The supply valve of a hand-held air tool closes on this part. Depths in mm from the mouth of its housing, inward positive.

- Housing: steel sleeve, 9 H7 bore, 10.7 outside. The part must hold without thread or glue.
- A flat rubber poppet, 7.5 across, guided in that bore, closes from inside. Its face belongs at 4.9, pressed on with 20 N, and should bed about 0.1.
- A 4.2 stem passes through the middle; leave at least 11 mm² round it.
- A return spring, 7.6 outside, 6 N, stands on the outer side at −0.7 and needs centring.
- Outside the mouth, an 11 mm bore runs for 2 mm to a step of 10.2.
- Air at 6.3 bar pushes the part outward with 40 N.
- 5,000 a year.

A closed valve depends on a clean, true lip, so lip, bore and press diameter are turned in one chucking from brass bar. Brass cuts cleanly and doesn't rust.

The bore is 5.8 mm, which leaves 12.6 mm² round the stem. The lip's land is 0.3 mm wide, an area of 5.7 mm², so 20 N presses the rubber with 3.5 MPa, well above the air's 0.63 MPa. The lip stands 0.7 mm high, and only it touches the poppet.

The body is 9.03 mm for a light press in the 9 mm sleeve, with a tapered lead-in. A flange of 10.7 × 1.5 mm sets the depth and puts the lip at 5 mm. The flange is larger than the 10.2 mm step outside, so if the press ever lets go, the part moves little more than 0.5 mm.

A recess in the back, 8 mm across and 0.8 mm deep, centres the spring.

CAD program (OpenSCAD, mm):

```openscad
// Valve seat. The mouth of its housing is at Z = 21, and Z runs outward: a depth in the brief is 21 - Z.

$fn = 96;

seat_bore = 5.8;
seat_land = 0.3;
seat_lip = 0.7;
seat_l = 5;
seat_press = 0.03;
seat_lead_in = [0.2, 0.6];
seat_flange_d = 10.7;
seat_flange_l = 1.5;
seat_recess_d = 8;
seat_recess_l = 0.8;
sleeve_end = 21;
sleeve_bore = 9;
seat_at = sleeve_end - seat_l;
stem_spring_at = sleeve_end + seat_flange_l - seat_recess_l;

// A solid of revolution through [radius, height] points, about the Z axis.
module turned(points) {
    rotate_extrude()
        polygon(points);
}

bore = seat_bore / 2;
fit = (sleeve_bore + seat_press) / 2;
flange = seat_flange_d / 2;
recess = seat_recess_d / 2;
foot = seat_at + seat_lip;
back = sleeve_end + seat_flange_l;

turned([
    [bore, seat_at],
    [bore + seat_land, seat_at],
    [fit - seat_lead_in[0], foot],
    [fit, foot + seat_lead_in[1]],
    [fit, sleeve_end],
    [flange, sleeve_end],
    [flange, back],
    [recess, back],
    [recess, stem_spring_at],
    [bore, stem_spring_at]
]);
```
